A press tool's two plates are kept in line by posts running on caged balls, and this bushing is the outer track for one post. It stands in a 58 H7 seat, 35 mm deep, on a flat floor with a 20 mm air hole. The post is 32.02 mm, the balls 4 mm, the cage 39 mm outside, and a 38 mm disc on the post's tip passes through. Measured from the seat floor, the lowest ball ring moves between 52 and 72 mm, with further rings every 3.2 mm above it; at least six must carry without play at all times, under 560 N sideways. The balls leave and re-enter the bushing whenever the tool is opened for service, in oily, dusty air. The yearly need is 1,200, and spares must interchange.

With the lowest ring at 72 mm, the sixth is at 88 mm, so the straight bore runs to 90 mm. A 5 mm entry above it makes the bushing 95 mm long.

The bore is 40.01 mm: the post plus two balls, less 0.01 mm of preload. That puts about 2,600 MPa on the contacts, so the part is 100Cr6, turned from tube, hardened, ground and honed. The bore is held within 0.003 mm so that spares fit.

The entry has two steps. A flare opens to 46 mm to catch the disc and cage, then a 5 degree ramp, 2.5 mm long, eases the balls into preload.

In a press fit, any error in the seat's place would go straight into the preload. The outside is therefore 57.97 mm, which lets the bushing centre on its post while retaining compound sets, with three grooves about 0.6 mm deep to hold the compound. Below the entry, the wall is an even 9 mm.

The model, in CadQuery:

```python
"""Guide bushing."""

from math import radians, tan
import cadquery as cq

LOWER_T = 45
FLOOR = 10  # what the 45 mm plate keeps under the bushing's seat
POST_D = 32.02
BUSH_D, BUSH_PROUD, BUSH_CHAMFER = 58, 60, 1
BALL_D, PRELOAD = 4, 0.01
BUSH_BORE = POST_D + 2 * BALL_D - PRELOAD  # bore and post are each held within 0.003, so that spares interchange
BUSH_L = LOWER_T - FLOOR + BUSH_PROUD
FLARE_D, FLARE_L = 46, 2.5
LEAD_ANGLE, LEAD_L = 5, 2.5  # ground ramp under the flare that takes the balls into preload
LEAD_D = BUSH_BORE + 2 * LEAD_L * tan(radians(LEAD_ANGLE))
BUSH_BOND = 0.03  # play for the retaining compound
GROOVE_R, GROOVE_DEPTH, GROOVE_Z = 1.5, 0.6, (9, 18, 27)  # glue grooves

r, bore = (BUSH_D - BUSH_BOND) / 2, BUSH_BORE / 2

wall = [
    (bore + BUSH_CHAMFER, 0),
    (r - BUSH_CHAMFER, 0),
    (r, BUSH_CHAMFER),
    (r, BUSH_L - BUSH_CHAMFER),
    (r - BUSH_CHAMFER, BUSH_L),
    (FLARE_D / 2, BUSH_L),
    (LEAD_D / 2, BUSH_L - FLARE_L),
    (bore, BUSH_L - FLARE_L - LEAD_L),
    (bore, BUSH_CHAMFER),
]
bushing = cq.Workplane("XZ").polyline(wall).close().revolve(360, (0, 0, 0), (0, 1, 0))

grooves = (
    cq.Workplane("XZ")
    .pushPoints([(BUSH_D / 2 - GROOVE_DEPTH + GROOVE_R, z) for z in GROOVE_Z])
    .circle(GROOVE_R)
    .revolve(360, (0, 0, 0), (0, 1, 0))
)

result = bushing.cut(grooves)
```
